A cover for the top of a delivery robot's cargo box, behind its raised head. Datum: the floor under the drive axle; y to the rear.
- The rear cover ends 1,077.85 mm up, the side panels 1,077 mm. Their outline is 430 mm wide, with the back at y = 372 and rear corner radii of 70. The joint with the rear cover should look closed.
- In front, the head's cover has an opening for this part's end, from its back wall at y = −72 in to y = −89.5. It is 431 mm wide up to 1,078 mm, where its sides begin to lean in by 1.2°, and reaches 1,160.5 mm up, with upper corner radii of 48.5.
- A radio router stands below. Its antennas reach 1,144 mm at y = 130, and the signal must get out.
- Screws from inside the cargo box hold it by four pillars at x = ±130, y = 0 and 200.
- Not above 1,200 mm. Wiped daily. 120 a year.

The radio under it excludes metal, and 120 a year excludes a large injection mould. The roof is vacuum-formed from ABS with a 3 mm wall.

It is a shallow cap, 82 mm high, up to 1,160 mm. That leaves nearly 13 mm between its inside and the antennas. The sides have 1.2° of draft so that it leaves the tool. A 48 mm radius runs round the top at sides and back, which suits the drawn sheet and leaves no edge to catch dirt.

The front is trimmed off square and left open, since it butts into the head's cover with a gap of 1 mm at its end and 0.5 mm round its top. The lower rim is trimmed for a joint of only 0.3 mm with the rear cover. There are no holes: the pillars are bonded to the flat underside, so nothing shows or leaks on top.

The part in CadQuery (millimetres):

```python
"""Roof."""

import cadquery as cq

WALL = 3  # formed ABS
SEAM = 1  # gap between two covers
DRAFT = 1.2  # in hollow tools
BODY_HALF, BODY_REAR, BODY_R = 215, 372, 70
COLLAR_Y = -89
PANEL_Z1 = 1078
ROOF_Z = 1160
ROOF_EDGE = 48
HAIR = 0.3  # the closed joint between roof and rear cover, which are formed apart


def slab(x0, x1, y0, y1, z0, z1):
    return cq.Workplane("XY", origin=(x0, y0, z0)).box(x1 - x0, y1 - y0, z1 - z0, centered=False)


def box_plan(inset, depth):
    return cq.Sketch().rect(2 * (BODY_HALF - inset), depth).vertices(">Y").fillet(BODY_R - inset)


def roof_body(inset=0):
    front = COLLAR_Y - 30
    depth = BODY_REAR - inset - front
    return (
        cq.Workplane("XY", origin=(0, front + depth / 2, PANEL_Z1))
        .placeSketch(box_plan(inset, depth))
        .extrude(ROOF_Z - PANEL_Z1 - inset, taper=DRAFT)
        .faces(">Z")
        .edges("not <Y")
        .fillet(ROOF_EDGE - inset)
    )


roof = (
    roof_body()
    .cut(roof_body(WALL))
    .intersect(slab(-300, 300, COLLAR_Y + SEAM / 2, 400, PANEL_Z1 + HAIR / 2, 1200))
)

result = roof
```
